Behind a machine's beam, a belt runs round a motor's pulley. A guard in two halves will enclose it, split at the height of the pulley's axis. You have the upper half; a colleague has the lower.

Datum: the beam's rear face at the axis's height, level with the motor plate's outer face; x runs away from the plate.
- Pulley: x 12 to 52 mm, 62 mm in diameter, axis 77 mm behind the beam. It shifts 5 mm either way when the belt is tightened.
- The motor's screws, with their washers and nuts, stand out of the plate up to x = 13 mm, from 43 mm above the axis upward.
- The belt comes through a window in the beam at x 13 to 55 mm, reaching 40 mm above the axis.

The beam's 6 mm wall can be tapped. Someone may push down on the rear edge with 80 N. Twelve a year.

The half guard hangs from the beam alone, because the motor moves when the belt is tightened. That makes it a small cantilever, and strength sets the sheet. A push of 80 N at 115 mm gives 9.2 N·m. Across the ear's two screw holes, (58 - 11) x 3²/6 = 70 mm³ leaves about 130 MPa in 3 mm DC01; half the thickness would bring four times as much and bend for good.

The rear wall's inside is 114.5 mm from the beam. The pulley's edge reaches 77 + 5 + 31 = 113 mm with the belt at its tightest. The top wall ends 41.5 mm above the axis, just under the motor's washers and 7 mm clear of the pulley.

An end wall is folded down at the outer side; the motor plate closes the other. Its fold has to stop clear of the other two, so it starts 9 mm behind the beam and ends at 108.5 mm. A wall no longer than its fold would leave a 9 mm slot beside the belt and almost 7 mm at the rear corner. ISO 13857 wants 80 and 20 mm of distance behind such slots, and belt and pulley run within 15 mm. So the end wall runs on below its fold, to 1 mm from the beam and to 117 mm at the rear, with a tab up beside each end of the fold, and about 3 mm stays open at most, which needs 2 mm of distance; the lower half's must match it. All walls stop 0.5 mm above the axis, so the halves do not touch. It is laser cut, folded and painted yellow.

The part in CadQuery (millimetres):

```python
"""Upper belt guard. Its x = 0 lies 30 mm out from the motor plate's outer face; y = 0 is the beam's rear face and z = 0 the pulley's axis."""

import cadquery as cq

CLEAR = {3: 3.4, 4: 4.5, 5: 5.5, 6: 6.6, 8: 9, 10: 11, 16: 17.5}
GUARD_EAR = 22
BELT_GUARD_W = 58
BELT_GUARD_H = 40
BELT_GUARD_D = 116
BELT_GUARD_T = 3
BELT_GUARD_HOLES = [(-9, BELT_GUARD_H + 14), (9, BELT_GUARD_H + 14)]  # x, z


def belt_guard():
    """One half of the guard round the motor's pulley."""
    t, h, d = BELT_GUARD_T, BELT_GUARD_H, BELT_GUARD_D
    end = (BELT_GUARD_W + 3 * t) / 2
    near, far, bend = 1, d + 1, h - 1.5 * t  # the end wall is longer than its fold, and has a tab beside each end of it

    # ear, top and front wall: one sheet, bent with inner radius t
    sheet = (
        cq.Workplane("YZ")
        .moveTo(0, h + GUARD_EAR)
        .lineTo(0, h + 1.5 * t)
        .tangentArcPoint((2 * t, -2 * t))
        .lineTo(d - 1.5 * t, h - t / 2)
        .tangentArcPoint((t, -t))
        .lineTo(d - t / 2, 0.5)
        .lineTo(d + t / 2, 0.5)
        .lineTo(d + t / 2, bend)
        .tangentArcPoint((-2 * t, 2 * t))
        .lineTo(2 * t, h + t / 2)
        .tangentArcPoint((-t, t))
        .lineTo(t, h + GUARD_EAR)
        .close()
        .extrude(BELT_GUARD_W / 2, both=True)
    )

    # fold from the top into the end wall
    fold = (
        cq.Workplane("XZ", origin=(0, d - 2.5 * t, 0))
        .moveTo(0, h - t / 2)
        .lineTo(end - 1.5 * t, h - t / 2)
        .tangentArcPoint((t, -t))
        .lineTo(end - t / 2, 0.5)
        .lineTo(end + t / 2, 0.5)
        .lineTo(end + t / 2, bend)
        .tangentArcPoint((-2 * t, 2 * t))
        .lineTo(0, h + t / 2)
        .close()
        .extrude(d - 5.5 * t)
    )

    wall = (
        cq.Workplane("YZ", origin=(end - t / 2, 0, 0))
        .polyline([
            (near, 0.5), (far, 0.5), (far, h), (d - 2 * t, h),
            (d - 2 * t, bend), (2.5 * t, bend), (2.5 * t, h), (near, h),
        ])
        .close()
        .extrude(t)
    )

    holes = cq.Workplane("XZ").pushPoints(BELT_GUARD_HOLES).circle(CLEAR[5] / 2).extrude(-t)
    return sheet.union(fold).union(wall).cut(holes)


result = belt_guard()
```
